- Seals the joint between a robot vacuum's removable bin and its suction fan.
- Datum: centre of the fan duct's mouth.
- Duct mouth: a flat rim, 66 × 41 outside and 61.6 × 36.6 inside. The gasket stays on it.
- Bin: its rear wall leans by the mould's draft, and stands 2 mm in front of the rim at the window's top and 2.4 mm at its foot. The wall has a window 64 wide, from 19.5 below the datum to 20.5 above, where the edge of the bin's lid, 1.6 thick and flush with the wall, closes it.
- Filter: its frame fills that window and stands upright, 2.1 mm in front of the rim: 0.1 mm behind the wall's face at the top, 0.3 mm proud of it at the foot. The open area within the frame is 59 × 33, and the joint round the frame must be sealed too.
- Motion: the bin slides down past the gasket, with a 1.2 mm bevel leading, about once a week.
- Suction: up to 15 kPa. Fine dust.
- 300,000 a year.

Bin and rim vary by some tenths from robot to robot, and the bin rubs past at each change. Soft foam takes up both with little force, and a flat ring can be die-cut from sheet without a mould.

The sheet is 3 mm thick. At the top the gap is 2 mm, so it is squeezed by a third; at the window's foot the bin's wall leaves 2.4 mm, so there it is squeezed by a fifth. That is 0.6 mm, still more than the tenths by which the parts vary.

Outside, the ring measures 67.6 × 43.4 mm. That is 1.8 mm beyond the window at the sides and below, so it bears on the bin's wall there; above, it overlaps the lid's edge by its full 1.6 mm. Inside it measures 60 × 35 mm, which lets it bear on the filter's frame as well without covering the open area. One ring thus seals both joints all round, provided that the duct's rim is changed as follows.

Above, a rim 41 mm high ends level with the lid's lower edge, so nothing would back the ring where it overlaps the lid, and air could leak into the bin there. The duct's designer is therefore asked to raise the rim's outer upper edge by 0.8 mm, to 21.3 mm above the datum, and to leave its opening as it is. The ring is drawn to suit, with its upper edge at 22.1 mm.

The window's corners are square, but the rim's are rounded by 4 mm outside. The window's lower corners are 3 × √2 = 4.2 mm from the centre of that rounding, so they lie 0.2 mm outside the rim, where nothing backs the ring; the upper ones would lie 0.4 mm outside even with the edge raised. The duct's designer is therefore also asked to round the rim's outer corners by only 1 mm, and the ring's are rounded by 1.8 mm: the rim then reaches at least 0.8 mm past each corner of the window.

The strip is 3.8 mm wide, and 4.6 mm along the top. It overhangs the rim, which is 2.2 mm wide and will be 3 mm along the top, by 0.8 mm on each side, which allows for crooked placing. It is glued to the duct, so the bin's bevel can slide it flat but not carry it along.

CAD program (build123d, mm):

```python
"""Fan gasket. The centre of the duct's mouth is at x 0, y 52.5; y points up, and z runs from the rim towards the bin."""

from build123d import *

BIN_Z = (23, 56, 73)
FILTER_X = 32
FILTER_Z = 33


def rect(x0, x1, y0, y1, r=0, grow=0):
    w, h = abs(x1 - x0) + 2 * grow, abs(y1 - y0) + 2 * grow
    with BuildSketch() as s:
        with Locations(((x0 + x1) / 2, (y0 + y1) / 2)):
            RectangleRounded(w, h, r + grow) if r and r + grow > 0 else Rectangle(w, h)
    return s.face()


def prism(outline, a, b, draft=0.0, on=Plane.XY):
    """The outline at level a, drawn to level b; draft narrows it on the way."""
    face = outline.face()
    body = extrude(Pos(0, 0, a) * face, abs(b - a), dir=(0, 0, b - a), mode=Mode.PRIVATE).solid()
    if draft:
        sides = [f for f in body.faces() if abs(f.normal_at().Z) < 0.5]
        body = body.draft(sides, Plane((0, 0, a), z_dir=(0, 0, b - a)), draft)
    return on.location * body


def raised(outlines, a, b, draft=0.0, on=Plane.XY, mode=Mode.ADD):
    outlines = outlines if isinstance(outlines, list) else [outlines]
    add([prism(f, a, b, draft, on) for o in outlines for f in o.faces()], mode=mode)


def mouth(grow=0):
    return rect(-FILTER_X, FILTER_X, FILTER_Z, BIN_Z[2] - 1, 3, grow)


# Outside, it covers the edge of the bin's lid and the square corners of the window
outline = rect(-FILTER_X - 1.8, FILTER_X + 1.8, FILTER_Z - 1.8, BIN_Z[2] + 1.6, 1.8) - mouth(-2)
thick = 3

with BuildPart() as sheet:
    raised(outline, 0, thick)

result = sheet.part
```
